Cooling rear end of a fanless servo motor. Heights from the joint face, mm; outlets at 180°, leads leaving toward 270°.

- Stator: 99 H7 bore, 3 deep. Outline 121 round, 117 across flats (70 wide at 180°), eight R9 flutes on radius 65, ±45/75/105/135°. M5 bolts, radius 54, 60/120/240/300°, heads at 30.
- Winding: 92 across flats facing the M5s, to 12; its plug to 18.4.
- Bearing: 40 x 12, front at 20.5, floating, 137 N; 2 mm spring behind. A 12 mm shaft continues.
- Encoder plate: 18.2 bore, seat 39.5, M3 at radius 26, 30/150/270°.
- Cover: rim radius 42.5, notched at 180° for the upper outlet (49 wide at height 35, top at 67.5); gasket on 38.5 and round the notch, squeezed to 2; lugs on 40.5, M3 at radius 46, inside the M5s.
- Two outlet blocks, 21 x 32 (13 of it toward 270°, 19 toward 90°), at heights 10.5 and 52, seats 57.8 and 39.5 from the axis. M2.5 at ±7/8 and 0/−14.5 (height/toward 270°). Plugs need 11.5 x 12, centred at height 13.25 and 4.5 toward 90°, and 13 round, centred at height 52 and 3.25 toward 90°.
- M4 earth screw inside.

6000 yearly.

Thin walls, fins and many bosses at 6000 a year call for pressure die casting, in A380. The deck and the thinner main walls are about 3 mm; outside the recess for each M5 head only 1.4 mm is left.

Twenty-eight fins stand 16.5 mm above the deck round the cover, tapering from 2.3 to 1.6 mm so that they leave the die. Gaps between their groups leave room for the cover's lugs. A boss joins each pair and takes an ejector.

The upper outlet sits beside the cover, so a curved post rises to 65.5 mm to carry it. One slide forms the post's outside. The lower outlet sits on the flat side.

The M5 bosses are cored from both sides up to a web under each head, which avoids thick lumps.

The bearing seat ends at 34.5 mm and leaves the spring its 2 mm. It is bored in one set-up with the 98.97 mm spigot. An 18 mm pilot centres the encoder plate. Bosses 2 mm above the deck stop the cover's lugs and so set the gasket's squeeze.

The part in build123d (millimetres):

```python
"""Rear bell."""

import functools
import math
from build123d import *

BODY_R = 60.5
BODY_FLATS = 117
PAD_WIDTH = 70  # the wide flat on the outlet side
FLUTE_R = 9
FLUTE_ANGLES = (45, 75, 105, 135, -45, -75, -105, -135)
OUTLINE_FILLET = 1.5
STACK_REAR = 103.5
FLANGE = 118
BOLT_CIRCLE_R = 65
REAR_STOCK = 0.5
REAR_WALL = 3
PAD_WALL = 5
DRAFT_OUT = 1
DRAFT_IN = 2
ROOM_FILLET = 2
DIE_FILLET = 0.6
REGISTER_R = 49.5
SPIGOT_PLAY = 0.015
SPIGOT_H = 2.5
SPIGOT_INNER_R = 47.3
TIE_R = 54
TIE_ANGLES = (60, 120, 240, 300)
TIE_BOSS_W = 12
TIE_HOLE = 5.5
TIE_SEAT = 30  # from the rear bell's joint face, as are the rear bell's other heights
TIE_COUNTERBORE = 9
REAR_BEARING = (17, 40, 12, 24.4)
REAR_BEARING_Z = 124  # from the motor's flange face, as is STACK_REAR, the joint face's place
WAVE_ROOM = 2
REAR_SEAT_FLOOR = REAR_BEARING_Z - STACK_REAR + REAR_BEARING[2] + WAVE_ROOM
REAR_LENGTH = 35
DECK_R = (55, 52.5)
DECK_Z = 38.5
FIN_TIP = 55
FIN_PITCH = 6
FIN_GROUPS = (30, 90, -30, -90)
FINS_A_GROUP = 6
FIN_ANGLES = [g + (i - (FINS_A_GROUP - 1) / 2) * FIN_PITCH for g in FIN_GROUPS for i in range(FINS_A_GROUP)] + [135, 141, -135, -141]
FIN_R = (43.5, 55)
FIN_TIP_R = (44.5, 52.5)
FIN_T = (2.5, 1.6)
FIN_BOSS_R = (2.45, 2.05)  # an ejector boss joins each pair of fins
FIN_BOSS_TOP = FIN_TIP - 1
POST_TOP = 65.5
POST_X = -42.5
POST_HALF = 22.5
POST_R = (35, 40)
POST_LIP = 2.4
POST_DRAFT = 1.5
POST_CORNER = 2
REAR_CEILING = (32, 35.5)
REAR_BOSS_R = 23.3
REAR_BOSS_END = 18.5
REAR_GAP_R = 6.5
PAD_Z = 39.5
ENCODER_PILOT = (9, 2.5)  # radius and height
EARTH_AT = (-43, -16, 27)
BLOCK_W = 21
BLOCK_Y = (-19, 13)
BLOCK_CORNER = 3
BLOCK_SCREWS = [(-7, 8), (7, 8), (0, -14.5)]
POWER_WINDOW = (-2.75, -4.5, 11.5, 12, 2)  # middle, sizes and corner: the power lead's plug and earth lug pass
SIGNAL_WINDOW = (-3.25, 13)  # y and diameter: the encoder lead's plug passes end first
WINDOW_DEPTH = 7
BLOCK_TAP = (2.5, 9, 2.05, 10)  # runs through the wall and is sealed by the screw's adhesive
OUTLET_SEATS = [(-57.8, 10.5), (-39.5, 52)]  # x and height on the rear bell: power, encoder
SEAT_LENGTH = 36
SEAT_PLAY = 0.3
BASE_R = 31
PILLAR_R = 26
PILLAR_ANGLES = (30, 150, 270)
FOAM_SET = 2
LUG_SEAT = DECK_Z + FOAM_SET
LUG_BOSS_R = 3.2
COVER_SCREW_R = 46
EARTH_TAP = (4, 6.5, 3.3, 8.5)
DECK_TAP = (3, 6, 2.5, 7.2)
LEAD_IN = 0.5
ON_BASE = (Align.CENTER, Align.CENTER, Align.MIN)
UNDER_TOP = (Align.CENTER, Align.CENTER, Align.MAX)


def tan(angle):
    return math.tan(math.radians(angle))


def polar(radius, angle):
    return radius * math.cos(math.radians(angle)), radius * math.sin(math.radians(angle))


def level(z):
    return Plane.XY.offset(z)


def half_section(points):
    """A closed profile of (radius, z), to be revolved about z."""
    with BuildSketch(Plane.XZ) as section:
        Polygon(*points, align=None)
    return section.sketch


def tapped(d, depth, tap_drill, drill_depth):
    """A tapped blind hole that enters at z = 0 and runs toward -z."""
    r = tap_drill / 2
    with BuildPart() as hole:
        revolve(half_section([(0, 0), (d / 2, 0), (d / 2, -depth), (r, -depth), (r, -drill_depth), (0, -drill_depth - r / tan(59))]))
    return hole.part


@functools.cache
def outline(grow=0.0):
    """The fluted outline of the body, larger all round by grow."""
    with BuildSketch() as body:
        Circle(BODY_R + grow)
        Rectangle(BODY_FLATS, PAD_WIDTH + 2 * grow, align=(Align.MAX, Align.CENTER))
        Rectangle(BODY_FLATS + 2 * grow, BODY_FLATS + 2 * grow, mode=Mode.INTERSECT)
        with Locations([polar(BOLT_CIRCLE_R, a) for a in FLUTE_ANGLES]):
            Circle(FLUTE_R - grow, mode=Mode.SUBTRACT)
        fillet([v for v in body.vertices() if v.Y and abs(v.Y) > 1], OUTLINE_FILLET + grow)
    return body.sketch


def bell_room(depth, wall):
    """A bell's hollow at that depth under its mouth: it follows the outline and leaves four bosses for the tie bolts."""
    inset = depth * tan(DRAFT_IN)
    wall += inset
    with BuildSketch() as bosses:
        with Locations([Rot(0, 0, a) for a in TIE_ANGLES]):
            Rectangle(BOLT_CIRCLE_R, TIE_BOSS_W + 2 * inset, align=(Align.MIN, Align.CENTER))
        Circle(SPIGOT_INNER_R - inset, mode=Mode.SUBTRACT)
    with BuildSketch() as room:
        Circle(BODY_R - wall)
        Rectangle(BODY_FLATS, PAD_WIDTH, align=(Align.MAX, Align.CENTER))
        Rectangle(BODY_FLATS - 2 * (PAD_WALL + inset), PAD_WIDTH - 2 * wall, mode=Mode.INTERSECT)
        Circle(BOLT_CIRCLE_R - FLUTE_R - wall)
        add(bosses.sketch, mode=Mode.SUBTRACT)
        fillet([v for v in room.vertices() if abs(v.Y) > 1 and math.hypot(v.X, v.Y) > REGISTER_R], ROOM_FILLET)
        fillet([v for v in room.vertices() if math.hypot(v.X, v.Y) < SPIGOT_INNER_R + 0.1 - inset], 1.5)
    return room.sketch


def joint_face_cut(z, way):
    """What the lathe takes off a bell's joint face at z; the spigot points along way."""
    r, tip = REGISTER_R - SPIGOT_PLAY, z + way * SPIGOT_H
    return half_section([(FLANGE, z), (r, z), (r, tip - way * LEAD_IN), (r - LEAD_IN, tip), (0, tip), (0, tip + way * 2), (FLANGE, tip + way * 2)])


def post_profile(grow=0.0):
    """The encoder outlet's post seen along x, as (y, z) on the rear bell, larger by grow."""
    top = POST_HALF - (POST_TOP - REAR_LENGTH) * tan(POST_DRAFT)
    with BuildSketch(Plane.YZ) as profile:
        Polygon((-POST_HALF - grow, REAR_LENGTH), (POST_HALF + grow, REAR_LENGTH), (top + grow, POST_TOP + grow), (-top - grow, POST_TOP + grow), align=None)
        fillet(profile.vertices().group_by(Axis.Y)[-1], POST_CORNER + grow)
    return profile.sketch


def outlet_post():
    """A curved wall in the cover's notch, with a lip on top and a pad for the outlet block; a slide forms its outside."""
    height = POST_TOP - REAR_LENGTH
    x, z = OUTLET_SEATS[1]
    with BuildPart() as post:
        revolve(half_section([(POST_R[0], REAR_LENGTH + 1), (POST_R[1], REAR_LENGTH + 1), (POST_R[1], POST_TOP), (POST_R[0], POST_TOP)]))
        with BuildSketch(Plane.XZ):
            Polygon((0, POST_TOP - POST_LIP - 1.5), (0, POST_TOP), (POST_X + 0.1, POST_TOP), (POST_X, POST_TOP - POST_LIP), align=None)
        extrude(amount=POST_HALF + 1, both=True)
        with BuildSketch(outlet_plane(x - REAR_STOCK, z)):
            # The pad backs the gasket all round the block's chamber
            RectangleRounded(BLOCK_W, 2 * BLOCK_Y[1], BLOCK_CORNER)
            with Locations((0, BLOCK_SCREWS[2][1] + 2)):
                SlotOverall(10, 6, rotation=90)
        extrude(amount=-5, taper=-3)
        extrude(post_profile(), POST_X, mode=Mode.INTERSECT)
        with Locations((0, 0, REAR_LENGTH)):
            Cone(POST_R[0], POST_R[0] + height * tan(POST_DRAFT), height, align=ON_BASE, mode=Mode.SUBTRACT)
    return post.part


@functools.cache
def rear_bell_casting():
    """The rear bell as it leaves the pressure die; z = 0 is its joint face, and the die parts there."""
    stock = REAR_STOCK
    mouth, top = -SPIGOT_H - stock, PAD_Z + ENCODER_PILOT[1]
    seat_r, floor = REAR_BEARING[1] / 2, REAR_SEAT_FLOOR
    low, high = REAR_CEILING
    with BuildPart() as fin:
        for z, (inner, outer), t in ((REAR_LENGTH, FIN_R, FIN_T[0]), (FIN_TIP, FIN_TIP_R, FIN_T[1])):
            with BuildSketch(level(z)):
                with Locations(((inner + outer) / 2, 0)):
                    SlotOverall(outer - inner, t)
        loft(ruled=True)
    with BuildPart() as room:
        loft([Pos(0, 0, z) * bell_room(z - mouth, REAR_WALL) for z in (mouth, high)], ruled=True)
        revolve(half_section([(0, mouth), (FLANGE, mouth), (FLANGE, low), (DECK_R[1] - 1.5, low), (DECK_R[1] - 3.5, high), (0, high)]), mode=Mode.INTERSECT)
        # Bearing boss, ribs, and bosses for the pillars, the cover's screws and the earth screw
        with Locations((0, 0, REAR_BOSS_END)):
            Cone(REAR_BOSS_R, REAR_BOSS_R + 0.7, high - REAR_BOSS_END, align=ON_BASE, mode=Mode.SUBTRACT)
        with BuildSketch(level(high).rotated((180, 0, 0))):
            with Locations([Rot(0, 0, a) * Pos(35, 0) for a in TIE_ANGLES]):
                Rectangle(26, 3)
        extrude(amount=6, taper=3, mode=Mode.SUBTRACT)
        with Locations([(*polar(PILLAR_R, a), high) for a in PILLAR_ANGLES]):
            Cone(3, 3.25, 5, align=UNDER_TOP, mode=Mode.SUBTRACT)
        with Locations([(*polar(COVER_SCREW_R, a), high) for a in TIE_ANGLES]):
            Cone(2.8, 3.1, 4.5, align=UNDER_TOP, mode=Mode.SUBTRACT)
        with Locations(EARTH_AT):
            Cone(4, 4.4, high - EARTH_AT[2], align=ON_BASE, mode=Mode.SUBTRACT)
            Cone(1.5, 1.25, high - EARTH_AT[2] - 0.5, align=ON_BASE)
    with BuildPart() as bell:
        loft([Pos(0, 0, -stock) * outline(), Pos(0, 0, REAR_LENGTH) * outline(-REAR_LENGTH * tan(DRAFT_OUT))], ruled=True)
        fillet(bell.edges().group_by(Axis.Z)[-1], 0.7)
        revolve(half_section([(0, mouth), (REGISTER_R + stock, mouth), (REGISTER_R + stock + 0.2, 0), (0, 0)]))
        with Locations((0, 0, REAR_LENGTH)):
            Cone(DECK_R[0] - 0.5, DECK_R[1], DECK_Z - REAR_LENGTH, align=ON_BASE)
        add([fin.part.rotate(Axis.Z, a) for a in FIN_ANGLES])
        with Locations([(*polar(sum(FIN_TIP_R) / 2, (a + b) / 2), REAR_LENGTH) for a, b in zip(FIN_ANGLES[::2], FIN_ANGLES[1::2])]):
            Cone(*FIN_BOSS_R, FIN_BOSS_TOP - REAR_LENGTH, align=ON_BASE)
        add(outlet_post())
        # Pads and pilot for the encoder's base
        with Locations((0, 0, DECK_Z)):
            Cone(14, 13.5, PAD_Z + stock - DECK_Z, align=ON_BASE)
            Cone(ENCODER_PILOT[0] + 0.7, ENCODER_PILOT[0] + 0.4, top - DECK_Z, align=ON_BASE)
            with Locations([polar(PILLAR_R, a) for a in PILLAR_ANGLES]):
                Cone(3.4, 3.1, PAD_Z + stock - DECK_Z, align=ON_BASE)
            # The cover's lugs seat on these, which sets the squeeze of its gasket
            with Locations([polar(COVER_SCREW_R, a) for a in TIE_ANGLES]):
                Cone(LUG_BOSS_R, LUG_BOSS_R - 0.2, FOAM_SET + stock, align=ON_BASE)
        add(room.part, mode=Mode.SUBTRACT)
        # Cored bearing seat and shaft hole, with a web between them for the sprue
        revolve(half_section([(0, REAR_BOSS_END), (seat_r - 0.3, REAR_BOSS_END), (seat_r - 0.9, floor - stock), (0, floor - stock)]), mode=Mode.SUBTRACT)
        with Locations((0, 0, top)):
            Cone(REAR_GAP_R - 0.7, REAR_GAP_R - 0.3, 4.8, align=UNDER_TOP, mode=Mode.SUBTRACT)
        # Fillets under the deck, in the seat and round the pads
        for z, inner, outer in ((high, 0, DECK_R[1] - 2.5), (floor - stock, 0, seat_r), (DECK_Z, 0, BASE_R)):
            fillet([e for e in bell.edges().filter_by_position(Axis.Z, z - 1e-3, z + 1e-3) if e.bounding_box().size.Z < 1e-3 and inner < math.hypot((e @ 0.5).X, (e @ 0.5).Y) < outer], DIE_FILLET)
        # The tie bosses are cored from both sides, up to a web under each bolt's head
        with BuildSketch(level(-stock)):
            with Locations([Rot(0, 0, a) * Pos(TIE_R, 0) for a in TIE_ANGLES]):
                SlotOverall(9, 6.8, rotation=90)
        extrude(amount=TIE_SEAT - REAR_WALL, taper=1, mode=Mode.SUBTRACT)
        with Locations([(*polar(TIE_R, a), TIE_SEAT + stock) for a in TIE_ANGLES]):
            Cone(TIE_COUNTERBORE / 2 - 0.6, TIE_COUNTERBORE / 2 - 0.2, DECK_Z - TIE_SEAT, align=ON_BASE, mode=Mode.SUBTRACT)
    return bell.part


def outlet_plane(x, z):
    """An outlet block's own frame on the rear bell."""
    return Plane((x, 0, z), x_dir=(0, 0, -1), z_dir=(-1, 0, 0))


seat_r, floor = REAR_BEARING[1] / 2, REAR_SEAT_FLOOR
top = PAD_Z + ENCODER_PILOT[1]
with BuildPart() as bell:
    add(rear_bell_casting())
    revolve(joint_face_cut(0, -1), mode=Mode.SUBTRACT)
    # Bearing seat and the gap round the shaft
    revolve(half_section([(0, REAR_BOSS_END), (seat_r + LEAD_IN, REAR_BOSS_END), (seat_r, REAR_BOSS_END + LEAD_IN), (seat_r, floor), (REAR_GAP_R, floor), (REAR_GAP_R, top), (0, top)]), mode=Mode.SUBTRACT)
    # Encoder pads and pilot
    revolve(half_section([(ENCODER_PILOT[0], PAD_Z), (BASE_R, PAD_Z), (BASE_R, top), (ENCODER_PILOT[0], top)]), mode=Mode.SUBTRACT)
    with Locations([(*polar(TIE_R, a), TIE_SEAT) for a in TIE_ANGLES]):
        Cylinder(TIE_COUNTERBORE / 2, DECK_Z - TIE_SEAT, align=ON_BASE, mode=Mode.SUBTRACT)
        Cylinder(TIE_HOLE / 2, TIE_SEAT, align=UNDER_TOP, mode=Mode.SUBTRACT)
    with Locations([(*polar(PILLAR_R, a), PAD_Z) for a in PILLAR_ANGLES]):
        add(tapped(*DECK_TAP), mode=Mode.SUBTRACT)
    with Locations([(*polar(COVER_SCREW_R, a), LUG_SEAT) for a in TIE_ANGLES]):
        Cylinder(TIE_COUNTERBORE / 2, 1, align=ON_BASE, mode=Mode.SUBTRACT)
        add(tapped(*DECK_TAP), mode=Mode.SUBTRACT)
    with Locations(Plane(EARTH_AT, z_dir=(0, 0, -1))):
        add(tapped(*EARTH_TAP), mode=Mode.SUBTRACT)
    # Seats and screw holes for the outlet blocks
    for x, z in OUTLET_SEATS:
        with BuildSketch(outlet_plane(x, z)):
            with Locations((0, BLOCK_Y[0] - SEAT_PLAY)):
                RectangleRounded(BLOCK_W + 2 * SEAT_PLAY, SEAT_LENGTH, BLOCK_CORNER + SEAT_PLAY, align=(Align.CENTER, Align.MIN))
        extrude(amount=1, mode=Mode.SUBTRACT)
        with Locations(outlet_plane(x, z)):
            with Locations(BLOCK_SCREWS):
                Cylinder(BLOCK_TAP[0] / 2, BLOCK_TAP[1], align=UNDER_TOP, mode=Mode.SUBTRACT)
    # Windows for the leads
    with BuildSketch(outlet_plane(*OUTLET_SEATS[0])):
        with Locations(POWER_WINDOW[:2]):
            RectangleRounded(*POWER_WINDOW[2:])
    with BuildSketch(outlet_plane(*OUTLET_SEATS[1])):
        with Locations((0, SIGNAL_WINDOW[0])):
            Circle(SIGNAL_WINDOW[1] / 2)
    extrude(amount=-WINDOW_DEPTH, mode=Mode.SUBTRACT)

result = bell.part
```
